- Foot that clamps two upright blank guides to a slotted track, so that an operator can shift them for another blank size without tools.
- Datum: the M8 stud of a clamp lever, in the track's 9 mm slot. The track is 31.75 mm wide.
- The guides' backs are 34.7 mm in front of the stud. Each guide is a stainless strip, 50 mm wide, centred 55 mm to the left or right.
- Behind each guide stands a rib, 4.8 mm thick, whose foot is 22 mm long.
- Someone loading the hopper may knock a guide with 100 N, 327 mm above the track.
- 50 a year.

This is a flat plate, laser cut from 6.35 mm stainless so that it welds to the stainless guides without a change of metal. It needs no bend.

Its front edge lies against the guides' backs, 34.7 mm from the stud. It is 154 mm wide, while the guides together span 160 mm, so 3 mm of each guide stands past the plate for the weld. At the rear it runs 20 mm behind the stud and so covers the full width of the track. The two rear corners are rounded to 5 mm for the operator's hands.

A 100 N knock makes 33 N m. The plate tips about the track's rounded edge, 14.9 mm from the stud, so the lever must clamp with 2,200 N; 5 N m on an M8 thread gives about 3,000 N. Across the 9 mm stud hole, the plate itself sees 34 MPa.

CAD program (CadQuery, mm):

```python
"""Middle guide base."""

import cadquery as cq

GAUGE_13 = 2.28
PLATE = 6.35
CLEAR = {4: 4.5, 5: 5.5, 6: 6.6, 8: 9, 10: 11}
BAR_OFFSET = 37
GUIDE_W = 50
GUIDE_PAIR_Y = 55

width = 2 * GUIDE_PAIR_Y + GUIDE_W - 6

foot = (
    cq.Workplane("XY")
    .moveTo(-20, -width / 2)
    .lineTo(BAR_OFFSET - GAUGE_13, -width / 2)
    .lineTo(BAR_OFFSET - GAUGE_13, width / 2)
    .lineTo(-20, width / 2)
    .close()
    .extrude(PLATE)
    .edges("|Z and <X")
    .fillet(5)
    .cut(cq.Workplane("XY").circle(CLEAR[8] / 2).extrude(PLATE))
)

result = foot
```
